Design the arm that carries one motor of a racing quadcopter. The shop cuts flat sheet but has no carbon-fibre laminate. Distances run inboard from the motor axis.

- Motor: four M2 screws on 12 to 18 mm spacings, or four M3 on 16 to 19 mm. The shaft's clip, up to 6 mm across, hangs below the motor.
- Root: clamped between two body plates whose edge lies at 73 mm. Four M3 screws centred at 83 mm, 10 mm apart along the arm and 12 mm across. Room there is 27 mm wide and ends at 100 mm.
- Leg: a 2 mm sheet part that clips on from below at 31 mm, with prongs 14.86 mm apart. It should grip lightly and must not slide along the arm.
- A speed controller 35 mm long lies between leg and plates.
- Loads at the motor: 4 N lift, and a 50 N vertical knock without breaking.

Quantity: 20,000 a year, for outdoor use.

The knock decides the thickness. The weak section is at the outer screws, 78 mm out, where the arm is 22 mm wide less two 3.2 mm holes. In 4 mm phenolic laminate it sees 50 × 78 / (15.65 × 4² / 6) = 93 MPa, against about 130 MPa. A 3 mm arm would reach 166 MPa and break. It is routed with the fibres lengthwise.

The shank follows the bending moment, from 15.5 mm at the neck to 24 mm at the root. The 25 mm wide pad has eight radial slots, four for M2 and four turned 45 degrees for M3, round a 6.5 mm hole for the clip.

At 31 mm, notches 1.2 mm deep leave floors 14.95 mm apart, so the leg's prongs press on them by 0.09 mm. The notches are 2.1 mm wide, and their square walls stop the leg sliding. Relieved corners let its square edges seat. The root holes have a 0.3 mm lead-in for the screws.

The part in CadQuery (millimetres):

```python
"""Arm."""

import math
import cadquery as cq

M3_CLEAR = 3.2
M2_CLEAR = 2.2
LEAD_IN = 0.3  # guides each arm screw into plate, arm and plate
ARM_T = 4
ARM_LENGTH = 114
PAD_W = 25
PAD_TIP, PAD_TIP_W, PAD_TIP_R = 16.5, 10, 4
PAD_OUTER, PAD_INNER, PAD_R = 9.5, 7.5, 6
NECK, NECK_W, NECK_R = 12.5, 15.5, 3
ROOT = ARM_LENGTH - PAD_TIP
ROOT_W, ROOT_R = 24, 4
ROOT_SCREWS, ROOT_ALONG, ROOT_ACROSS = 83, 10, 12
SHAFT_HOLE_D = 6.5
M2_SPACING = (12, 18)  # motor base with M2 screws at 12 to 18: class 1804 and 1806
M3_SPACING = (16, 19)  # motor base 16 x 19 with M3 screws: class 2204
ARM_HOLES, ARM_HOLE_D = (23.3, 30.3), 2.8
LEG_T = 2
LEG_SEAT = 31  # from the motor axis
NOTCH_DEPTH = 1.2  # in each edge of the arm, for the leg's prongs; its square walls hold the leg along the arm
NOTCH_RELIEF_R = 0.55  # in the corners of the notches
NOTCH_RELIEF_ANGLE = 35  # from the floor, so that nearly half of the wall is left
LEG_PLAY = 0.1  # over the leg's thickness in the notch, set to each batch of sheet


def outline(half):
    """A plate that is symmetric about Y, from the corners (x, y, radius) of its right half, root to tip."""
    corners = half + [(-x, y, r) for x, y, r in reversed(half)]
    plate = cq.Workplane("XY").polyline([(x, y) for x, y, _ in corners]).close().extrude(ARM_T)
    for x, y, r in corners:
        corner = cq.selectors.NearestToPointSelector((x, y, ARM_T / 2))
        plate = plate.edges("|Z").edges(corner).fillet(r)
    return plate


def arm_width(station):
    """Width of the arm's taper, so far inboard of the motor axis."""
    return NECK_W + (ROOT_W - NECK_W) * (station - NECK) / (ROOT - NECK)


def arm_outline():
    return outline([
        (ROOT_W / 2, -ROOT, ROOT_R),
        (NECK_W / 2, -NECK, NECK_R),
        (PAD_W / 2, -PAD_INNER, PAD_R),
        (PAD_W / 2, PAD_OUTER, PAD_R),
        (PAD_TIP_W / 2, PAD_TIP, PAD_TIP_R),
    ])


def leg_notches():
    """What is cut from both edges of the arm for its leg, with the floors' corners relieved."""
    width, lean = LEG_T + LEG_PLAY, math.radians(NOTCH_RELIEF_ANGLE)
    return (
        cq.Workplane("XY", origin=(0, -LEG_SEAT, 0))
        .rarray(SEAT_W + 2 * NOTCH_DEPTH, 1, 2, 1)
        .rect(2 * NOTCH_DEPTH, width)
        .extrude(ARM_T)
        .rarray(
            SEAT_W + 2 * NOTCH_RELIEF_R * math.sin(lean),
            width - 2 * NOTCH_RELIEF_R * math.cos(lean),
            2, 2,
        )
        .circle(NOTCH_RELIEF_R)
        .extrude(ARM_T)
    )


SEAT_W = arm_width(LEG_SEAT) - 2 * NOTCH_DEPTH

arm = (
    arm_outline()
    .cut(leg_notches())
    .faces(">Z").workplane(origin=(0, 0, ARM_T))
    .circle(SHAFT_HOLE_D / 2)
    .cutThruAll()
)
for (near, far), width, angle in ((M2_SPACING, M2_CLEAR, 0), (M3_SPACING, M3_CLEAR, 45)):
    arm = (
        arm.polarArray((near + far) / 4, angle, 360, 4)
        .slot2D((far - near) / 2 + width, width)
        .cutThruAll()
    )
arm = (
    arm.pushPoints([(0, -station) for station in ARM_HOLES])
    .hole(ARM_HOLE_D)
    .pushPoints([
        (x, y - ROOT_SCREWS)
        for x in (-ROOT_ACROSS / 2, ROOT_ACROSS / 2)
        for y in (-ROOT_ALONG / 2, ROOT_ALONG / 2)
    ])
    .cskHole(M3_CLEAR, M3_CLEAR + 2 * LEAD_IN, 90)
)

result = arm
```
